Every finger of a printed hand has a joint half way along, and each needs a pin: four a hand, 400 a year.

Work from the outer face of the fingertip's far cheek, y inwards, x towards the fingertip. The finger is 14 mm wide. Its cheeks run from 0 to 3.5 and from 10.5 to 14, with 5.8 mm bores that have flats 4.6 mm apart, top and bottom. Between them the next link turns with a 6 mm bore. The last 1.8 mm open into a 7.4 mm counterbore.

From the bore a pocket 2.2 mm deep and 4.6 mm high reaches to x = 10.7. From its front end a slot 3.8 mm high, between x = 8.5 and 10.7 and flush with the pocket's top, runs on to y = 13.1. The rear edge of its mouth is bevelled, from x = 7.7 at y = 2.2 to x = 8.5 at y = 3.8. At y = 11.4 it widens back to x = 7.5, which leaves a ledge. A pick can reach the slot from below at mid-width, through an opening from y = 5.3 to 8.7 that also cuts through the slot's rear wall.

A finger bent backwards loads the pin with 130 N along x. It must stay in by itself and come out for repair.

A split pin that snaps would put its spring in the load path. Here the pin is solid through link and cheeks, and a separate leg beside it does the holding.

The pin is 5.6 mm with flats 4.4 mm apart, and 130 N in double shear over 21.8 mm² gives 3 MPa. A flat head, 2.2 mm thick, reaches forward to a leg 0.8 mm thick and 3.4 mm high. Its barb catches the ledge by 0.8 mm, 9.3 mm from the leg's root.

Going in, the leg bends by 0.8 mm and strains about 1.5 × 0.8 × 0.8 / 9.3² = 1.1%. That is below the 2% or so at which PLA cracks, and the root is rounded to help. At rest the leg is free.

It prints solid in PLA, lying on its flat, so the leg bends along the layers. To remove it, a pick pushes the leg forward off its ledge, and a drift in the counterbore drives the pin out. After about 6 mm the barb springs back into the pick's opening and catches on the edge at y = 5.3; there the pick must push it forward once more.

The pick sets the leg's thickness. It bears at mid-width, only 4.8 mm from the root, and to free the barb the leg strains about 3 × 0.8 × 0.8 / (4.8 × (3 × 9.3 − 4.8)) = 1.7%. A leg 1.1 mm thick would strain by 2.4%, over the 2% limit, and might crack at the first push. The pick should push no further than frees the barb: with its end against the slot's front wall, 1.3 mm ahead, the 0.8 mm leg would strain by 2.4% too.

The model, in FreeCAD:

```python
"""Middle pin. Along y from the head's face, with the leg towards +x. In the finger, +z points down."""

import FreeCAD as App
import Part
from FreeCAD import Vector
import math

SNUG = 0.2  # play on the whole width of a pin in the cheek that keys it
THROUGH = 60  # reach of a cut that goes right through
PIN_D, PIN_FLATS, PIN_NOSE = 5.6, 4.4, 1
PIN_HEAD = 7
LEAD_IN = 0.4
CATCH, CATCH_LAND = 0.8, 0.4  # depth of the barb's square catch, and the flat behind its lead-in
END_L = 1.8
END_SLIT = 1.2
LEG_X, LEG_T, LEG_H, LEG_HEAD_T, LEG_ROOT_R = 8.6, 0.8, 3.4, 2.2, 0.4  # the leg is thin enough for a pick to bend it from mid-width
LEG_GRIP, LEG_BARB_L = 11.4, 1.4  # from the head's face to the face that the barb catches; the barb's length
FINGER_W = 14


r, catch = PIN_D / 2, LEG_GRIP + SNUG / 2
front, barb, end = LEG_X + LEG_T, LEG_X - SNUG / 2 - CATCH, catch + LEG_BARB_L

points = [(0, 0), (FINGER_W, 0), (FINGER_W, r - LEAD_IN), (FINGER_W - PIN_NOSE, r), (0, r), (0, 0)]
profile = Part.Face(Part.makePolygon([Vector(0, y, z) for y, z in points]))
pin = profile.revolve(Vector(0, 0, 0), Vector(0, 1, 0), 360)
flats = Part.makeBox(PIN_HEAD, THROUGH, PIN_FLATS, Vector(-PIN_HEAD / 2, -THROUGH / 2, -PIN_FLATS / 2))
pin = pin.common(flats)  # flats to print on

w, bottom, top = END_SLIT / 2, FINGER_W - END_L, FINGER_W + END_L
sides = Part.makePolygon([Vector(x, y, -PIN_D) for x, y in [(w, bottom + w), (w, top), (-w, top), (-w, bottom + w)]])
arc = Part.Arc(Vector(-w, bottom + w, -PIN_D), Vector(0, bottom, -PIN_D), Vector(w, bottom + w, -PIN_D))
slit = Part.Face(Part.Wire(sides.Edges + [arc.toShape()])).extrude(Vector(0, 0, 2 * PIN_D))
pin = pin.cut(slit)

head = Part.makeBox(front, LEG_HEAD_T, PIN_FLATS, Vector(0, 0, -PIN_FLATS / 2))

z = -PIN_FLATS / 2
root_x, root_y = LEG_X - LEG_ROOT_R, LEG_HEAD_T + LEG_ROOT_R  # centre of the fillet at the leg's root
d = LEG_ROOT_R * math.sqrt(0.5)
points = [(root_x, LEG_HEAD_T), (root_x, 0), (front, 0), (front, end), (LEG_X, end), (barb, catch + CATCH_LAND), (barb, catch), (LEG_X, catch), (LEG_X, root_y)]
outline = Part.makePolygon([Vector(x, y, z) for x, y in points])
arc = Part.Arc(Vector(LEG_X, root_y, z), Vector(root_x + d, root_y - d, z), Vector(root_x, LEG_HEAD_T, z))
leg = Part.Face(Part.Wire(outline.Edges + [arc.toShape()])).extrude(Vector(0, 0, LEG_H))

result = pin.fuse(head).fuse(leg).removeSplitter()
Part.show(result)
```
